- Needed: the fixed outer section of a telescopic column under a robot arm, 1,500 a year.
- Heights from its lower end, x and y from its axis, in mm.
- It stands on a plate and is held by M10 screws from below at (±72, ±72). Bolt heads on that plate come in to x = ±85.
- A 146 mm square tube, its corners bevelled by 15 mm, slides inside on plastic pads 26 mm square; pad and shim fill 3.5 mm. Eight pads sit in this tube at height 536, two a face, 43 either side of the middle, on studs 11 high and 7 wide. Others run along its inner faces on the same lines.
- Each pad presses with about 1 kN.
- A plastic frame on top has four pegs for 8.5 mm holes at (±72, ±72).
- Two 12 mm leads leave the -x face at height 13, 19 apart; their cover has M3 screws at y = ±23, also at height 13.
- A cable bracket on the -y face: M5 at x = 64, heights 446, 486 and 526.

One constant section can hold the pads' tracks and all four screw positions, so this is a 6063-T6 extrusion, sawn to 556 mm and anodised. That leaves 20 mm above the studs' centres.

The sliding tube and its pads put the inner faces at 76.5 mm. With 5 mm walls the outside is 163 mm square and clears the bolt heads.

As a beam it is hardly loaded; the pads' local pressure matters more. The corners are therefore solid webs, which hold the 8.5 mm channels. The pads' edges end 1 mm from these webs, so the force goes into the corner and not the middle of a thin wall.

The channels are tapped M10, 30 mm deep, at the lower end and left plain at the top for the pegs. The bracket's M5 threads enter the same solid corner. A notch 36 × 23 mm lets the leads out. A shallow groove runs down each face.

The part in build123d (millimetres):

```python
"""Outer tube."""

import math
from types import SimpleNamespace
from build123d import *

PITCH = {3: 0.5, 4: 0.7, 5: 0.8, 6: 1, 8: 1.25, 10: 1.5}
CORE = {3: 2.5, 4: 3.3, 5: 4.2, 6: 5, 8: 6.8, 10: 8.5}
CLEAR = {3: 3.4, 4: 4.5, 5: 5.5, 6: 6.6, 8: 9, 10: 11}
SUNK_HEAD = 2.24  # ISO 10642 head over thread
GROOVE, GROOVE_DEEP, SKIRT_GAP = 36, 2.5, 2
OUTER = SimpleNamespace(half=81.5, bevel=5, long=556, channel=72, screw=10, corner=94.5, pads=43, wall=5)
MIDDLE = SimpleNamespace(half=73, bevel=15, long=565, channel=61, screw=6, corner=82.3, pads=35, wall=5)
INNER = SimpleNamespace(half=64.5, bevel=15, long=602, channel=50.5, screw=8, corner=64, pads=None, wall=4)
BOTTOM_PLATE = (204, 180, 15)
MIDDLE_PLATE = 15
ARM_SLOT = 32
ARM_ANGLES = (0, 180, 270)
ARM_SCREWS = 16
ARM_SCREW = 6
STUD, STUD_AT = (7, 11), 20
LOW_STUD_AT = 14
STUD_DEEP = 5.5
CHAIN_HOLES_X, CHAIN_HOLES, CHAIN_THREAD = 64, (30, 70, 110), 5  # M5 for a cable chain's bracket, below the outer tube's top
OUTLET_NOTCH = (36, 23)
OUTLET_SCREWS = 46
LEADS = 19
LEAD_AT = 13
LEAD_NECK = 12
NUT_AT = 49
NUT_FLANGE = (38, 8)
DECK_CLOSED = BOTTOM_PLATE[2] + NUT_AT + NUT_FLANGE[1] + MIDDLE_PLATE
SKIRT = DECK_CLOSED - BOTTOM_PLATE[2] - SKIRT_GAP  # used only for the middle and inner tubes
DOWN = (Align.CENTER, Align.CENTER, Align.MAX)
FLIP = Rot(180, 0, 0)


def tan(angle):
    return math.tan(math.radians(angle))


def square_of(x, y=None, about=(0, 0)):
    return [(about[0] + i * x, about[1] + k * (y or x)) for i, k in ((1, 1), (-1, 1), (-1, -1), (1, -1))]


def radial(r, angle, z):
    """A place on a round face, with +z outward."""
    return Rot(0, 0, angle) * Pos(r, 0, z) * Rot(0, 90, 0)


def tapped(d, deep):
    """A blind thread, drilled three pitches deeper, at each current location."""
    Cylinder(d / 2, deep, align=DOWN, mode=Mode.SUBTRACT)
    Cylinder(CORE[d] / 2, deep + 3 * PITCH[d], align=DOWN, mode=Mode.SUBTRACT)


def countersunk(d, deep):
    Cylinder(CLEAR[d] / 2, deep, align=DOWN, mode=Mode.SUBTRACT)
    Cone(0, SUNK_HEAD * d / 2, SUNK_HEAD * d / 2, align=DOWN, mode=Mode.SUBTRACT)


def column_outline(tube, out=0.0, corner=None):
    """A tube's outline, moved out by so much: a square with a groove in each face and bevelled corners, these at "corner" from the middle if given."""
    half, lean = tube.half + out, out * tan(22.5)
    bevel = 2 * half - corner * math.sqrt(2) if corner else tube.bevel + out - lean
    mouth, floor = GROOVE / 2 - lean, GROOVE / 2 - GROOVE_DEEP - lean
    side = [(half, bevel - half), (half, -mouth), (half - GROOVE_DEEP, -floor), (half - GROOVE_DEEP, floor), (half, mouth), (half, half - bevel)]
    return [(x * c - y * s, x * s + y * c) for c, s in ((1, 0), (0, 1), (-1, 0), (0, -1)) for x, y in side]


def slider_places(half, pads, z):
    """Two places on each of four faces, with +z outward and y upright."""
    return [Rot(0, 0, a) * Pos(x, -half, z) * Rot(90, 0, 0) for a in (0, 90, 180, 270) for x in (-pads, pads)]


def stud_rows(tube):
    """Across and height of the holes for a tube's sliders: those that guide the next tube, and those that run in the one before."""
    around = {id(MIDDLE): OUTER, id(INNER): MIDDLE}.get(id(tube))
    return ([(tube.pads, tube.long - STUD_AT)] if tube.pads else []) + ([(around.pads, LOW_STUD_AT)] if around else [])


def chain_holes():
    return [Pos(CHAIN_HOLES_X, -OUTER.half, OUTER.long - z) * Rot(90, 0, 0) for z in CHAIN_HOLES]


def outlet_threads():
    return [Pos(-OUTER.half, y, z) * Rot(0, -90, 0) for y, z, _ in outlet_holes()[2:]]


def notches(tube):
    """Face, width and height of each notch in a tube's lower end; the outer tube has one, for the leads."""
    return [(a, ARM_SLOT, SKIRT + 5) for a in ARM_ANGLES] if tube is INNER else [(180, *OUTLET_NOTCH)]


def arm_screws(r, z):
    return [radial(r, a, z) * Pos(0, y) for a in ARM_ANGLES for y in (-ARM_SCREWS / 2, ARM_SCREWS / 2)]


def outlet_holes():
    """(x, y, diameter) of the holes for the leads and the screws."""
    return [(side * LEADS / 2, LEAD_AT, LEAD_NECK) for side in (1, -1)] + [(side * OUTLET_SCREWS / 2, LEAD_AT, CLEAR[3]) for side in (1, -1)]


tube = OUTER

with BuildPart() as piece:
    with BuildSketch():
        Polygon(*column_outline(tube), align=None)
        Polygon(*column_outline(tube, -tube.wall, tube.corner), align=None, mode=Mode.SUBTRACT)
        with Locations(square_of(tube.channel)):  # extruded screw channels
            Circle(CORE[tube.screw] / 2, mode=Mode.SUBTRACT)
    extrude(amount=tube.long)
    if tube is MIDDLE:
        with Locations(arm_screws(tube.half - GROOVE_DEEP, SKIRT - MIDDLE_PLATE / 2)):
            countersunk(ARM_SCREW, tube.wall)
    else:
        with Locations([Pos(x, y, tube.long) if tube is INNER else Pos(x, y) * FLIP for x, y in square_of(tube.channel)]):
            Cylinder(tube.screw / 2, 3 * tube.screw, align=DOWN, mode=Mode.SUBTRACT)
    for pads, z in stud_rows(tube):
        with BuildSketch(*slider_places(tube.half, pads, z)):
            SlotOverall(STUD[1], STUD[0], rotation=90)
        extrude(amount=-STUD_DEEP, mode=Mode.SUBTRACT)
    for angle, wide, high in notches(tube):
        with BuildSketch(radial(tube.half, angle, 0)):
            RectangleRounded(2 * high, wide, 4)
        extrude(amount=-tube.wall - GROOVE_DEEP, mode=Mode.SUBTRACT)
    if tube is OUTER:
        with Locations(chain_holes()):
            tapped(5, CHAIN_THREAD)
        with Locations(outlet_threads()):
            Cylinder(1.5, tube.wall, align=DOWN, mode=Mode.SUBTRACT)

result = piece.part
```
